- Stops a lifter's main boom pin from turning or sliding out.
- The pin is 34.95 mm in diameter, of alloy steel 42CrMo4. It passes through both side cheeks of the boom and turns with them, in bushes on the fixed column.
- Datum: the pin's axis, at the outer face of the left cheek. The pin stands 8 mm out of that face.
- The cheek has an M8 thread 8 mm behind and 32 mm above the axis.
- Pin force 20 kN; with a bush friction of 0.2 that turns the pin with about 70 N·m.
- The pin must come out for service, from this side only.
- Dust and splashes. 60 a year.

If the pin turned in the cheeks, it would wear their plain holes instead of the bushes. A plate fixed to the pin and screwed to the cheek prevents that, and holds the pin endways too.

The plate is 6 mm thick, so 2 mm of the pin stands proud for a weld round it. The 35.2 mm hole slips over the pin. A 26 mm radius leaves 8.4 mm of steel round that hole. A 15 mm radius surrounds the 9 mm screw hole, and tangents join the two into a teardrop.

The screw sits 33 mm from the axis, so 70 N·m puts 2.1 kN on it, little for an M8. One screw is enough, and once it is out, plate and pin draw out together. S355 is laser-cut to shape. The pin's 42CrMo4 would harden and could crack beside a cold weld, and a cracked weld no longer holds the pin; so both parts are heated to about 300 °C before welding, and cool slowly under a blanket. Nickel plating covers plate and pin after welding.

The model, in build123d:

```python
"""Keeper."""

import math
from build123d import *

CLEAR = {3: 3.4, 4: 4.5, 5: 5.5, 6: 6.6, 8: 9, 10: 11, 12: 13.5}  # ISO 273
PIVOT_PIN_D = 35
KEEPER_R, KEEPER_T, KEEPER_SCREW = (26, 15), 6, (8, 32)


def polar(length, degrees):
    return Vector(length * math.cos(math.radians(degrees)), length * math.sin(math.radians(degrees)))


def heading(a, b):
    return math.degrees(math.atan2(b[1] - a[1], b[0] - a[0]))


def closed(turns):
    """A face from corners (start, middle, end); the middle is None at a sharp one."""
    edges = []
    for (start, middle, end), following in zip(turns, turns[1:] + turns[:1]):
        if middle is not None:
            edges.append(Edge.make_three_point_arc(start, middle, end))
        if (following[0] - end).length > 1e-6:
            edges.append(Edge.make_line(end, following[0]))
    face = Face(Wire(edges))
    return face if face.normal_at().Z > 0 else -face


def hull(*circles):
    """A face whose edge runs anticlockwise round circles (x, y, radius); a negative radius is a hollow."""
    normals = [heading(a, b) - 90 + math.degrees(math.asin((a[2] - b[2]) / math.dist(a[:2], b[:2]))) for a, b in zip(circles, circles[1:] + circles[:1])]
    turns = []
    for (x, y, r), before, after in zip(circles, normals[-1:] + normals, normals):
        sweep = (after - before) % 360 if r > 0 else -((before - after) % 360)
        start, middle, end = (Vector(x, y) + polar(r, before + sweep * part) for part in (0, 0.5, 1))
        turns.append((start, middle if r else None, end))
    return closed(turns)


def holes(d, *points):
    with Locations(*points):
        Circle(d / 2, mode=Mode.SUBTRACT)


with BuildPart() as piece:
    with BuildSketch(Plane.XZ):
        add(hull((0, 0, KEEPER_R[0]), (*KEEPER_SCREW, KEEPER_R[1])))
        holes(PIVOT_PIN_D + 0.2, (0, 0))
        holes(CLEAR[8], KEEPER_SCREW)
    extrude(amount=KEEPER_T)

result = piece.part
```
